An endless toothed track drives the front and rear rollers on one side of a pool robot. From the drive pulley's axis, the roller hubs lie 150 mm fore and aft and 40 lower; two smooth Ø58.5 wheels press on the track's back at 56 fore and aft and 8.3 higher. The pulley takes 14 pitches of 10 mm and the hubs 20. Their rims lie 1.1 inside the pitch line, with grooves 2.5 deep and at least 2.4 wide. In this position there is 6.2 mm between the smooth wheels and the pulley's rim. The wheels adjust the path from about 840 to 854 mm, and guide flanges stand 26.3 apart. Peak pull is 224 N. The lower run passes about 14 mm above the floor and may drag over a step. It lives in chlorinated water up to 35 °C, and we use 4,000 a year.

85 pitches make 850 mm, inside the range of adjustment. The pitch has to hold under load, so the pull goes into aramid cord 0.6 thick, wound side by side over 22 mm on the pitch line. That is some 36 turns, each carrying 6 N at the peak. Polyurethane is moulded round them in one endless piece, so there is no joint to open. Narrow notches between the cogs come from the noses that hold the cord in the mould.

The band is 25.4 wide, which leaves 0.9 between the flanges. Cogs are 2.1 wide at the root and 2.2 high, so they clear the grooves' floors by 0.3. Behind each cog stands a 2 mm rib that can catch on a step. Over cog and rib the track measures 7.45, more than the 6.2 between wheel and pulley, so a cog can't climb out there.

The part in build123d (millimetres):

```python
"""Track. The notches between its cogs come from the noses that hold the cords in the mould.

X runs fore and aft, Y up from the floor and Z across the band; the drive pulley's axis is at X 0, Y 90. Names that end in _z are heights, drawn along Y."""

from functools import cache
from math import acos, atan2, cos, hypot, pi, sin, tan
from build123d import *

axle_x = 150
axle_z = 50
pitch, hub_teeth, pulley_teeth, track_teeth = 10, 20, 14, 85
track_width = 25.4
track_inside, track_back, tread_h, cog_h = 1.1, 2.15, 2, 2.2  # either side of the pitch line
cog_root = 2.1
cog_tip = 1.3
ply_t, ply_width = 0.6, 22  # aramid cords on the pitch line: the peak pull of 224 N stretches them 0.1 %
first_tread_x = 2.2
drive_z = 90
tension_x = 59
wheel_z = 98.3
wheel_d = 58.5
eccentricity = 3
wheel_x = tension_x - eccentricity
hub_r, pulley_r = hub_teeth * pitch / (2 * pi), pulley_teeth * pitch / (2 * pi)
CUT = Mode.SUBTRACT
KEEP = Mode.INTERSECT


def outline(corners, plane=Plane.XY):
    """A face through corners (x, y) or (x, y, radius)."""
    points, ends = [Vector(*c[:2]) for c in corners], []
    for k, (corner, p) in enumerate(zip(corners, points)):
        if len(corner) == 2:
            ends.append((p, None, p))
            continue
        a, b = (points[k - 1] - p).normalized(), (points[(k + 1) % len(points)] - p).normalized()
        half, r = acos(a.dot(b)) / 2, corner[2]
        ends.append((p + a * (r / tan(half)), p + (a + b).normalized() * (r / sin(half) - r), p + b * (r / tan(half))))
    edges = []
    for (start, middle, end), following in zip(ends, ends[1:] + ends[:1]):
        if middle is not None:
            edges.append(Edge.make_three_point_arc(start, middle, end))
        if (following[0] - end).length > 1e-6:
            edges.append(Edge.make_line(end, following[0]))
    return plane * Face(Wire(edges))


def band(circles, grow=0):
    """The lines and arcs of a band drawn anticlockwise round circles (x, y, r); it leaves those of negative r outside."""
    pairs = list(zip(circles, circles[1:] + circles[:1]))
    normals = [atan2(b[1] - a[1], b[0] - a[0]) - acos((a[2] - b[2]) / hypot(b[0] - a[0], b[1] - a[1])) for a, b in pairs]
    on = lambda c, t: Vector(c[0] + (c[2] + grow) * cos(t), c[1] + (c[2] + grow) * sin(t))
    edges = []
    for k, (a, b) in enumerate(pairs):
        sweep = (normals[k] - normals[k - 1]) % (2 * pi) - (2 * pi if a[2] < 0 else 0)
        edges.append(Edge.make_three_point_arc(on(a, normals[k - 1]), on(a, normals[k - 1] + sweep / 2), on(a, normals[k])))
        edges.append(Edge.make_line(on(a, normals[k]), on(b, normals[k])))
    return edges


def wrap(circles, grow=0):
    return Face(Wire(band(circles, grow)))


wheel_path_r = wheel_d / 2 + track_back + tread_h
track_wheels = [(axle_x, axle_z, hub_r), (wheel_x, wheel_z, -wheel_path_r), (0, drive_z, pulley_r), (-wheel_x, wheel_z, -wheel_path_r), (-axle_x, axle_z, hub_r)]


@cache
def track_cogs(shift=0):
    """The place of each cog and tread on the pitch line, X along the track and Y inward; shift moves them on by a share of the pitch."""
    edges = band(track_wheels)
    length = sum(e.length for e in edges)
    places = []
    for k in range(track_teeth):
        s = ((k + shift) * length / track_teeth + first_tread_x - axle_x) % length
        for edge in edges:
            if s <= edge.length:
                places.append(Location(Plane(edge.position_at(s / edge.length), edge.tangent_at(s / edge.length), (0, 0, 1))))
                break
            s -= edge.length
    return places


def make_track_cords():
    """One aramid cord is wound side by side over the width; its turns are drawn as one band"""
    with BuildPart() as cords:
        with BuildSketch(Plane.XY.offset((track_width - ply_width) / 2)):
            add(wrap(track_wheels, ply_t / 2))
            add(wrap(track_wheels, -ply_t / 2), mode=CUT)
        extrude(amount=ply_width)
    return cords.part


root, tip = cog_root / 2, cog_tip / 2
with BuildSketch() as notches:
    with Locations(*track_cogs(0.5)):
        add(outline([(-0.4, 0), (0.4, 0), (0.8, 2 * track_inside), (-0.8, 2 * track_inside)]))
    add(wrap(track_wheels, -ply_t / 2), mode=KEEP)
with BuildPart() as track:
    with BuildSketch():
        add(wrap(track_wheels, track_back))
        add(wrap(track_wheels, -track_inside), mode=CUT)
        add(notches.sketch, mode=CUT)
        with Locations(*track_cogs()):
            add(outline([(-root, 0), (root, 0), (root, track_inside), (tip, track_inside + cog_h), (-tip, track_inside + cog_h), (-root, track_inside)]))
            add(outline([(2, -track_back + 0.5), (-2, -track_back + 0.5), (-0.9, -track_back - tread_h), (0.9, -track_back - tread_h)]))
    extrude(amount=track_width)
    add(make_track_cords(), mode=CUT)

result = track.part
```
